- Covers the air inlet in the side of an electrical cabinet. No finger may reach the fan, and the filter mat behind must be easy to change.
- Datum: the fan's axis.
- The cabinet's sheet has a 116 mm hole. The mat lies directly behind, then a 120 mm fan with a 42 mm hub.
- Four stud heads, 52.5 mm sideways and 52.5 mm up and down from the axis, should be hidden.
- M4 threads in the sheet, 74 mm left and right of the axis.
- It is in plain sight, and wiped with solvent.
- 40 a year.

Air wants open area and fingers want narrow gaps. I cut six rings of curved slots, 5 mm wide, at radii from 15 to 55 mm. A finger doesn't pass 5 mm. The slots add up to about 6000 mm², some 65 % of the ring that the fan's blades sweep.

Bars of 3 mm stay between the rings, and four bridges of 4 mm in each ring tie them together. In 1.5 mm stainless sheet that is stiff enough to lean a hand on, and it needs no paint that solvent could lift.

The disc is 165 mm across. Its rim, at 82.5 mm, covers the stud heads, whose centres lie 74 mm out, and leaves 6 mm of metal outside the two 4.5 mm screw holes. Two screws are all that come out to change the mat. A laser cuts everything in one pass; the part stays flat and is polished.

The model, in build123d:

```python
"""Fan guard."""

import math
from build123d import *

DOWN = (0, 0, -1)
UNDER = (Align.CENTER, Align.CENTER, Align.MAX)


def pair(x, y, z):
    return [(-x, y, z), (x, y, z)]


def row(count, pitch, middle=0):
    return [middle + (k - (count - 1) / 2) * pitch for k in range(count)]


CLEARANCE = {2.5: 2.9, 3: 3.4, 4: 4.5, 5: 5.5, 6: 6.6, 8: 9}
SHEET = 1.5
FAN_GUARD_D = 165
FAN_GUARD_SCREWS = pair(74, 0, 0)


def facing(way, points):
    return [Location(Plane(origin=p, z_dir=way)) for p in points]


def drill(d, depth, way, points):
    """Plain holes, from points on a face that looks along way."""
    with Locations(*facing(way, points)):
        Cylinder(d / 2, depth, align=UNDER, mode=Mode.SUBTRACT)


with BuildPart() as guard:
    with BuildSketch():
        Circle(FAN_GUARD_D / 2)
        for r in row(6, 8, 35):
            for turn in range(0, 360, 90):
                gap = math.degrees(4.5 / r)
                SlotArc(Edge.make_circle(r, start_angle=turn + gap, end_angle=turn + 90 - gap), 5, mode=Mode.SUBTRACT)
    extrude(amount=SHEET)
    drill(CLEARANCE[4], SHEET, DOWN, FAN_GUARD_SCREWS)

result = guard.part
```
